A robot's steering fork needs a hard stop at 65 degrees to either side, in case its limit switches fail. This part holds the rubber that the fork's crown runs against.

- It hangs under an aluminium plate 9.5 mm thick, at an M6 tapped hole on the centre line, 60.3 mm behind the steering axis.
- The crown is a bar 36 mm wide, which swings between 19.5 and 35.5 mm below the plate. Only the rubber may touch it.
- The rubber is a stock sleeve, 15 mm outside, 10.7 mm bore, 13 mm long.
- The tyre's top is 45 mm below the plate.
- The steering pushes with 12 N m, which is 220 N at the rubber.
- One a year.

The push comes some 25 mm below the plate, so the post must resist tipping as well as shear. Its foot is 22 mm across, and one M6 x 40 screw through a 6.6 mm bore clamps it to the plate. The wide foot gives the screw a lever of 11 mm against the tipping moment.

The foot is 17 mm long and ends 2.5 mm above the crown, which passes under it. Below that, an 11 mm core carries the rubber: 0.3 mm more than the sleeve's bore, so it grips. The core is 13 mm long like the sleeve, and the whole post 30 mm.

At the step the core sees 220 N x 7.8 mm / 114 mm³ = 15 MPa, little for C45. All of it is round, so it is drilled and turned from bar in one chucking, then parted off and faced.

CAD program (CadQuery, mm):

```python
"""Buffer post. The crown meets the rubber on its thin end; the wide foot seats under the steering plate.

z counts upward from the thin end's face, so the plate's underside lies on z = 30.
"""

import cadquery as cq

PASS = {3: 3.4, 4: 4.5, 5: 5.5, 6: 6.6, 8: 9}  # clearance holes
BUFFER_LONG = 13
BUFFER_CORE = 11
BUFFER_FOOT_D = 22
BUFFER_POST = 30


def half_section(*points):
    """A turned piece's outline as (radius, z)."""
    return cq.Workplane("XZ").polyline(points).close()


core, foot = BUFFER_CORE / 2, BUFFER_FOOT_D / 2
post = (
    half_section(
        (0, 0),
        (core - 0.5, 0),
        (core, 0.5),
        (core, BUFFER_LONG),
        (foot - 0.5, BUFFER_LONG),
        (foot, BUFFER_LONG + 0.5),
        (foot, BUFFER_POST),
        (0, BUFFER_POST),
    )
    .revolve(360, (0, 0, 0), (0, 1, 0))
    .faces(">Z")
    .workplane(origin=(0, 0, 0))
    .hole(PASS[6])
)

result = post
```
